- Two of these links, side by side, push the first bell crank of a circuit breaker's linkage from a lever on its main shaft.
- Front joint: 11.95 mm pin between two lever cheeks, 22 mm apart, with a 10 mm spacer in the middle.
- Rear joint: 11.95 mm pin through the bell crank, which is 10 mm thick and in line with the spacer.
- Pin centres: 143.6 mm apart. This distance matches the lever's 30 degree swing to the crank's 15.
- On the way the pair passes a window 28 mm wide and 70 mm high.
- Load: 5.0 kN of thrust on the pair with the breaker closed, reached at every closing; 10,000 operations.
- Indoors, greased joints.
- Quantity: 2,400 a year.

Each link carries 2.5 kN in compression between two pins, in a gap of (22 - 10) / 2 = 6 mm beside the spacer. A straight flat bar fits that: 5 mm thick, which leaves 1 mm of side play in all.

It is 24 mm wide with round ends, so 6 mm of steel stand around each 12 mm hole. Beside the hole the stress is at most 2,500 / (12 x 5) = 42 MPa, and the pin presses on the bore with the same 42 MPa. Buckling sideways would take π² x 210,000 x 250 / 143.6² = 25 kN, ten times the load, so the two links need no tie between their ends.

The outline is laser-cut from S355. The holes are cut 1 mm small and finished in a jig, because their distance sets how high the crank lifts, and a laser-cut bore would be too rough for a turning pin. Tumbling takes off the burrs before zinc plating.

CAD program (CadQuery, mm):

```python
"""Drive link."""

import cadquery as cq

LINK_L = 143.6
BAR_W = 24
BAR_T = 5
PIN_D = 12

length = LINK_L
width = BAR_W
thickness = BAR_T
hole = PIN_D
holes = 2

result = (
    cq.Workplane("XY")
    .center(length / 2, 0)
    .slot2D(length + width, width)
    .extrude(thickness)
    .pushPoints([(k * length / (holes - 1) - length / 2, 0) for k in range(holes)])
    .circle(hole / 2)
    .cutThruAll()
)
```
